- Carries the magnets of a small flooded outrunner and closes their magnetic circuit from outside.
- Measure from the ring's front end, where it meets the rim of an aluminium cap, 28 mm across.
- Cap spigot: 25.84 mm across, reaching 8.3 mm into the ring; glued.
- Magnets: fourteen, 4.2 mm wide, outer faces on a 25.84 mm circle, from 4.3 to 20.3 mm. Field about 0.9 T. Their free ends need a fillet of resin.
- Room: a fixed 30 mm bore outside; a fixed plate at 23.8 mm.
- Torque 0.28 N m, up to 4,500 rpm, always wet and at times silty.
- 500 a year.

The ring has to conduct flux, which rules out aluminium and austenitic stainless. S355 tube does it cheaply and is turned and bored in one chucking, so that inside and outside run true.

At 28 mm outside it leaves 1 mm to the fixed bore. The 26 mm bore takes 0.05 mm of paint and 0.03 mm of glue over the magnets and spigot. That makes the wall 1 mm. Half of each magnet's flux turns through it: 0.9 × 4.2 / 2 / 1 = 1.9 T, which is about saturation. A thinner wall would lose torque.

The length is 22 mm. It reaches 1.7 mm past the magnets, enough for the resin fillet, and stays 1.8 mm off the fixed plate. Chamfers of 0.3 mm at both ends of the bore lead the cap in and give the paint a softer edge.

Plain steel rusts, so the ring is zinc plated and then dipped in epoxy paint inside and out. A deep scratch remains its weak point.

The part in CadQuery (millimetres):

```python
"""Rotor ring."""

import cadquery as cq

MOTOR_D = 28
LEAD_IN = 0.3
RING_BORE = 26
RING_L = 22

result = (
    cq.Workplane("XY")
    .circle(MOTOR_D / 2)
    .circle(RING_BORE / 2)
    .extrude(RING_L)
    .edges(cq.selectors.RadiusNthSelector(0))
    .chamfer(LEAD_IN)
)
```
